- Holds a robot's signal lamp beside a tower upright, where it can be seen from the front and side.
- Upright: tube 50.8 mm wide, standing vertically. Two M5 bolts pass through its middle line, 30 mm apart. Datum: the point midway between them, on the tube's side face.
- Lamp: 50 mm flange, M22 threaded neck 24 mm long with a 7 mm nut, 73 g in all. It stands on the same side of the bracket as the upright, level with the datum, and must not touch it.
- Load: bumps of 50 m/s², about 4 N at the lamp.
- Edges are within reach of hands.
- One a year.

Lamp and upright stand on the same side of one plane, so a flat plate is enough. I cut it by laser from 3 mm 5052-H32 sheet, with no bends, and tumble it to take off the sharp edges.

The lamp's centre is 54 mm from the datum. The upright ends at 25.4 mm and the lamp's flange starts at 29 mm, so 3.6 mm stay free.

The outline is stretched round three circles: 10 mm radius at each bolt and 26 mm at the lamp, which backs the whole 50 mm flange. Strength is no issue: 4 N at 54 mm on a section about 50 mm wide gives roughly 3 MPa. The 3 mm plate and 7 mm nut use 10 of the neck's 24 mm.

The holes are 22.5 mm for the neck and 5.5 mm for the bolts.

The part in CadQuery (millimetres):

```python
"""Lamp bracket. x runs from the upright's middle line toward the lamp, y is the height over the floor.

The brief's datum is at (0, 520, 3); the face at z = 3 lies against the upright.
"""

import math
import cadquery as cq

SHEET = 3  # thickness of the plate
M5_CLEAR = 5.5


def polar(x, y, r, degrees):
    return x + r * math.cos(math.radians(degrees)), y + r * math.sin(math.radians(degrees))


LAMP_AT, LAMP_BOLTS, LAMP_HOLE = (54, 520), (505, 535), 22.5  # 22 mm panel device


def hull(*circles):
    """The outline stretched round circles (x, y, r), given anticlockwise."""
    normals = []
    for (x0, y0, r0), (x1, y1, r1) in zip(circles, circles[1:] + circles[:1]):
        normals.append(math.degrees(math.atan2(y1 - y0, x1 - x0) - math.acos((r0 - r1) / math.hypot(x1 - x0, y1 - y0))))
    outline = cq.Workplane("XY")
    for k, (x, y, r) in enumerate(circles):
        before, after = normals[k - 1], normals[k]
        middle = before + (after - before) % 360 / 2
        start = polar(x, y, r, before)
        outline = outline.lineTo(*start) if k else outline.moveTo(*start)
        outline = outline.threePointArc(polar(x, y, r, middle), polar(x, y, r, after))
    return outline.close()


bracket = (
    hull((0, LAMP_BOLTS[1], 10), (0, LAMP_BOLTS[0], 10), (*LAMP_AT, 26))
    .extrude(SHEET)
    .faces(">Z")
    .workplane(origin=(0, 0, 0))
    .pushPoints([LAMP_AT])
    .hole(LAMP_HOLE)
    .pushPoints([(0, z) for z in LAMP_BOLTS])
    .hole(M5_CLEAR)
)

result = bracket
```
